The front panel of a cleaning robot covers its electronics box and carries the camera housing. x ahead and y left from the body's widest line, z from the floor.

- Outer surface: reach ahead and half width 350 and 316 at z = 193, 282 and 284 at z = 745, 212 and 238 at z = 1,020. It starts at z = 193. It ends above at the top ring, whose underside lies at z = 936.9 − 0.29x, and at the sides at the black side panels, on a curve through (185, 175), (137, 350) and (41, 550) in x and z.
- Fixing: the box's front face at x = 261, tapped M4 at (±72, 540) and (±92, 275) in y and z. No screw may show.
- A door, 292 wide at z = 193 and 206 at z = 577, lies 2 to 10 mm below the surface. Its magnets reach the box at y = ±50, z = 340 and 480. The box also needs air there.
- Behind the door: a switch knob of 28 at (−80, 230), turned by hand.
- Camera housing: a tilted depth camera, 90 wide and with its back at z = 790 to 812, and a colour camera of 12 at z = 762 reach back into the panel. Two 3.5 screws from inside at (±88, 830).
- The rear panel's lip slides in at x = 0, above z = 640.
- Kicks and splashes. 2,000 a year.

The panel is ABS, 3 mm thick, injection moulded and painted. At 2,000 a year the mould pays for itself, because it forms cups, recess and windows in one shot.

All fixing goes behind the door. Four cups reach in to the box's face and take M4 screws, so none shows. The door lies in a sunk field with a bevel round it, which gives its edge a frame. It gives fingers no start: the bevel ends level with the door's face, 0.8 from its edge. A plain lower edge would give none either, as door and panel end at the same height. So the panel's lower edge has a notch 80 wide and 20 high at y = 0, through which fingers reach up behind the door and pull it off its magnets.

Inside the field, one window of 160 × 200 lets the four magnets reach the box. The shut door covers it to within 0.1 mm, so the box's air comes through the room behind the panel, which is 41 deep at z = 540 on the centre line and open at the lower edge. A hole of 52 leaves 12 mm round the switch knob. Above, a window of 104 × 56 and a slot below it serve the cameras, and two flat pads carry the housing's screws.

Every opening faces ahead, the way the mould parts, so none needs a slide. Along x = 0 the inside is stepped to leave an outer lip 1.3 thick, under which the rear panel's lip lies.

The part in build123d (millimetres):

```python
"""Front shell."""

import math
from functools import cache
from build123d import *

SIDES = (1, -1)  # left, right
AHEAD = (1, 0, 0)
PILOT_CLEAR = 3.9
SHELL_HOLE = 5  # for M4 into the box's face
WALL = 3
GAP = 0.4
DRAFT = 1
LIP = 5
LIP_SEAT = 1.3
LIP_FOOT = 640
HEM = 193  # lower edge of the body
STATIONS = [(HEM, 335, 350, 316), (470, 326, 327, 307), (745, 301, 282, 284), (1020, 276, 212, 238)]  # z, reach back, reach ahead, half width
CREASE = math.tan(math.radians(2))
SEAM = [(185, 175), (137, 350), (41, 550), (-74, 700), (-187, 800), (-320, 882)]  # x, z of the curve on which this panel meets the side panels; behind x = 0 it runs on along the rear panel
RIM_Z, RIM_SLOPE = 940, 0.29
DOOR_TOP, DOOR_HALF_TOP, DOOR_HALF_FOOT, DOOR_BEVEL = 577, 103, 146, 20
FRONT_CUPS = [(s * y, z) for y, z in ((72, 540), (92, 275)) for s in SIDES]
FRONT_SPRUE = (0, 545)
SPRUE_HOLE = 8
BROW_SCREWS = [(s * 88, 830) for s in SIDES]
BASE_Z = 196
BASE_T = 8
BASE_TOP = BASE_Z + BASE_T
MAST_T = 4
BOX_X = 257
BASE_UNITS = {"Contactor": (214, -164), "Fuse block": (108, -206), "Converter": (214, 164), "Drain adapter": (63, 232), "Main switch": (282, -80)}
KNOB_Z = BASE_TOP + 26  # of the main switch, behind the door


def rounded(*corners):
    """A flat outline through corners (x, y) or (x, y, radius)."""
    spots, ends, edges = [Vector(c[0], c[1]) for c in corners], [], []
    for k, (corner, here) in enumerate(zip(corners, spots)):
        before, after = (spots[k - 1] - here).normalized(), (spots[(k + 1) % len(spots)] - here).normalized()
        setback = corner[2] / math.tan(math.acos(before.dot(after)) / 2) if len(corner) > 2 else 0
        ends.append((here + before * setback, here + after * setback, -before))
    for k, (start, end, heading) in enumerate(ends):
        if (ends[k - 1][1] - start).length > 1e-6:
            edges.append(Edge.make_line(ends[k - 1][1], start))
        if (end - start).length > 1e-6:
            edges.append(Edge.make_tangent_arc(start, heading, end))
    face = Face(Wire(edges))
    return face if face.normal_at().Z > 0 else -face


def mirrored(*corners):
    """An outline that is symmetric about its y axis, from the corners of its +x side."""
    return rounded(*corners, *[(-c[0], *c[1:]) for c in reversed(corners)])


def facing(x, y=0, z=0):
    """The plane across the robot at x: its x is the robot's y, its y is up."""
    return Plane((x, y, z), x_dir=(0, 1, 0), z_dir=AHEAD)


def lengthwise(y):
    """The plane along the robot at y: its x is the robot's x, its y is up; it extrudes toward -y."""
    return Plane.XZ.offset(-y)


def slab(face, plane, depth):
    return Solid.extrude(plane * face, plane.z_dir * depth)


def rod(point, way, diameter, length, draft=0):
    """A round pin from point along way; with draft it widens as it goes."""
    plane = Plane(tuple(point), z_dir=tuple(way))
    if draft:
        return Solid.make_cone(diameter / 2, diameter / 2 + length * math.tan(math.radians(draft)), length, plane)
    return Solid.make_cylinder(diameter / 2, length, plane)


def block(x, y, z):
    return Solid.make_box(abs(x[1] - x[0]), abs(y[1] - y[0]), abs(z[1] - z[0]), Plane((min(x), min(y), min(z))))


def cup(seat, way, length, hole=SHELL_HOLE):
    """A moulded screw cup that stands on seat and opens that way: its outside, its bore and its hole."""
    floor = Vector(seat) + Vector(way) * WALL
    return rod(seat, way, 15, length, DRAFT), rod(floor, way, 10, length + 20, DRAFT), rod(Vector(seat) - Vector(way), way, hole, WALL + 2)


def girth(z):
    """Reach back, reach ahead and half width at height z, on a smooth curve through the stations."""
    weights = [math.prod((z - other[0]) / (row[0] - other[0]) for other in STATIONS if other is not row) for row in STATIONS]
    return [sum(w * row[k] for w, row in zip(weights, STATIONS)) for k in (1, 2, 3)]


def oval_point(side, turn, z, reach, half):
    """A point of a half oval that leans in from the crease; turn runs from the left side (0) to the right (pi)."""
    s = math.sin(turn)
    return Vector(side * reach * s, (half - CREASE * reach * s * (1 - s)) * math.cos(turn), z)


def skin(side, turn, z, inset=0, swell=0):
    back, ahead, half = girth(z)
    return oval_point(side, turn, z, (ahead if side > 0 else back + swell) - inset, half - inset)


def skin_x(side, y, z, inset=0, swell=0):
    turn = math.pi / 2
    for _ in range(12):
        turn += (skin(side, turn, z, inset, swell).Y - y) / 290
    return skin(side, turn, z, inset, swell).X


def door_depth(z):
    return 2 + 8 * (z - HEM) / (DOOR_TOP - HEM)


def half_section(point, inset):
    """A section through point(turn), which runs on a little past the crease and is closed straight across."""
    past = 0.03 + 0.003 * abs(inset)
    points = [point(-past + (math.pi + 2 * past) * k / 16) for k in range(17)]
    return Wire([Edge.make_spline(points, parameters=list(range(17))), Edge.make_line(points[-1], points[0])])


@cache
def half_body(side, inset=0, sunk=False):
    """The front (1) or rear (-1) half of the body; sunk: at the level of the door."""
    heights = [160 - inset + k * (880 + 2 * inset) / 6 for k in range(7)]
    return Solid.make_loft([half_section(lambda t: skin(side, t, z, inset + sunk * door_depth(z)), inset + 10 * sunk) for z in heights])


def black_zone(grow):
    """All that lies behind and below the seam."""
    line = [Vector(x + grow, z + grow) for x, z in SEAM]
    corners = [line[-1], Vector(-450, line[-1].Y), Vector(-450, 0), Vector(line[0].X, 0), line[0]]
    return slab(Face(Wire([Edge.make_spline(line), *Wire.make_polygon(corners, close=False).edges()])), lengthwise(400), 800)


def under_rim(x0, x1):
    """The room between the hem and the top ring, from x0 to x1."""
    top = lambda x: RIM_Z - RIM_SLOPE * x - WALL * math.hypot(1, RIM_SLOPE) - 0.3
    return slab(rounded((x0, HEM), (x1, HEM), (x1, top(x1)), (x0, top(x0))), lengthwise(390), 780)


def door_outline(grow):
    foot = DOOR_HALF_FOOT + (DOOR_HALF_FOOT - DOOR_HALF_TOP) * 20 / (DOOR_TOP - HEM)
    return mirrored((foot + grow, HEM - 20), (DOOR_HALF_TOP + grow, DOOR_TOP + grow, 14 + grow / 2))


def door_recess(offset):
    """The bevel round the door and the step below it; offset gives its back."""
    def draped(grow, x):
        return Wire([Edge.make_spline([Vector(x(p.X, p.Y), p.X, p.Y) for p in (edge @ (k / 6) for k in range(7))], parameters=list(range(7))) for edge in door_outline(grow).outer_wire().order_edges()])
    outer, inner = DOOR_BEVEL * 1.3 + offset, GAP * 2 + offset
    return Solid.make_loft([draped(outer + 5, lambda y, z: 400),
                            draped(outer, lambda y, z: skin_x(1, y, z, offset - 0.3 * door_depth(z))),
                            draped(inner, lambda y, z: skin_x(1, y, z, offset + door_depth(z))),
                            draped(inner - 3, lambda y, z: 220)], ruled=True)


@cache
def front_blank():
    cups = [cup((BOX_X + MAST_T, y, z), AHEAD, 90) for y, z in FRONT_CUPS]
    pads = [rod((skin_x(1, y, z) - 8, y, z), AHEAD, 9, 20, DRAFT) for y, z in BROW_SCREWS]
    room = half_body(1, WALL).cut(door_recess(WALL).cut(half_body(1, 2 * WALL + 0.1, True))).cut(*[c[0] for c in cups], *pads)
    with BuildPart() as shell:
        add(half_body(1))
        add(door_recess(0).cut(half_body(1, WALL + 0.1, True)), mode=Mode.SUBTRACT)
        add(under_rim(GAP / 2, 420).cut(black_zone(GAP / 2)), mode=Mode.INTERSECT)
        add(room, mode=Mode.SUBTRACT)
        add(half_body(1, LIP_SEAT).intersect(block((-2, LIP + GAP), (-330, 330), (LIP_FOOT - 3, 1000))), mode=Mode.SUBTRACT)
        for _, bore, hole in cups:
            add(bore.fuse(hole), mode=Mode.SUBTRACT)
        with BuildSketch(facing(230)):
            with Locations((BASE_UNITS["Main switch"][1], KNOB_Z)):
                Circle(26)  # for the main switch
            with Locations((0, 410)):
                RectangleRounded(160, 200, 15)  # for the door's magnets
            with Locations((0, HEM)):
                RectangleRounded(80, 40, 8)  # its upper half is the notch for fingers behind the door
            with Locations((0, 800)):
                RectangleRounded(104, 56, 8)  # for the cameras
            with Locations((0, 768)):
                SlotOverall(28, 16, rotation=90)
            with Locations(*BROW_SCREWS):
                Circle(PILOT_CLEAR / 2)
        extrude(amount=150, mode=Mode.SUBTRACT)
    return shell.part


with BuildPart() as shell:
    add(front_blank())
    add(rod((280, *FRONT_SPRUE), AHEAD, SPRUE_HOLE, 40), mode=Mode.SUBTRACT)

result = shell.part
```
